Between the glue chamber and the air cylinder of a dispensing valve sits a part that guides both housings onto one axis and keeps glue and air apart. 400 a year.

Heights are from the glue body's top face.
- Glue body: bore 16, 3.1 deep; below it a U-cup seal for the stem, 9 across, whose heel needs backing
- Air body: lower face at 7, bore 25; its air port opens from 11.4 up
- Stem: 5 mm, moves 2 mm
- Four M3 ties on a 24 mm square clamp the stack and pass outside this part
- Air up to 0.6 MPa above, glue at 0.75 MPa below
- A leak past either seal must show outside and never reach the other side

All its working faces are round and share one axis, so the gland is turned from aluminium 6061-T6 bar in two chuckings.

Below, a 15.94 mm pilot enters the glue body by 3 mm and backs the U-cup's heel. Above, a 24.94 mm spigot enters the air body by 4 mm, ending just under the air port, with a groove for a 1.5 mm O-ring. The 28 mm flange between them leaves about 1.5 mm to the ties. Air presses it down with 0.6 x 471 = 283 N, only 0.8 MPa on the glue body.

The air side's stem seal is an O-ring in a closed groove, squeezed by 0.3 of its 1.5 mm, so the moving stem cannot drag it out. Between the two stem seals a 3 mm weep hole leads outside. Glue or air that passes its seal leaves there and is seen.

The part in CadQuery (millimetres):

```python
"""Gland. The air's stem seal lies in a closed groove. What passes it, or the glue's packing, leaves by the weep hole between them."""

import cadquery as cq

STEM_D = 5
GLAND_D = 28
GLAND_H = 7
GLAND_PILOT = 16
GLAND_PILOT_H = 3
WEEP_D = 3
AIR_BORE = 25
SPIGOT_H = 4


def square_groove(radius, root, low, high):
    """Corners of a groove in a turned face, going up."""
    return (radius, low), (root, low), (root, high), (radius, high)


def seal_groove(radius, low, cord):
    return square_groove(radius, radius - 0.8 * cord, low, low + 4 / 3 * cord)


pilot, spigot, top, bore, root = GLAND_PILOT / 2 - 0.03, AIR_BORE / 2 - 0.03, GLAND_H + SPIGOT_H, STEM_D / 2 + 0.1, STEM_D / 2 + 1.2
half_section = [
    (bore, -GLAND_PILOT_H),
    (pilot - 0.5, -GLAND_PILOT_H), (pilot, -GLAND_PILOT_H + 0.5),
    (pilot, 0),
    (GLAND_D / 2 - 0.5, 0), (GLAND_D / 2, 0.5),
    (GLAND_D / 2, GLAND_H - 0.3), (GLAND_D / 2 - 0.3, GLAND_H),
    (spigot, GLAND_H),
    *seal_groove(spigot, GLAND_H + 0.8, 1.5),
    (spigot, top - 0.4), (spigot - 0.4, top),
    (bore + 0.3, top), (bore, top - 0.3),
    (bore, GLAND_H + 2), (root, GLAND_H + 2), (root, GLAND_H), (bore, GLAND_H),
]
part = cq.Workplane("XZ").polyline(half_section).close().revolve(360, (0, 0, 0), (0, 1, 0))

weep = cq.Workplane("XZ", origin=(0, 0, GLAND_H / 2)).circle(WEEP_D / 2).extrude(GLAND_D / 2)

result = part.cut(weep)
```
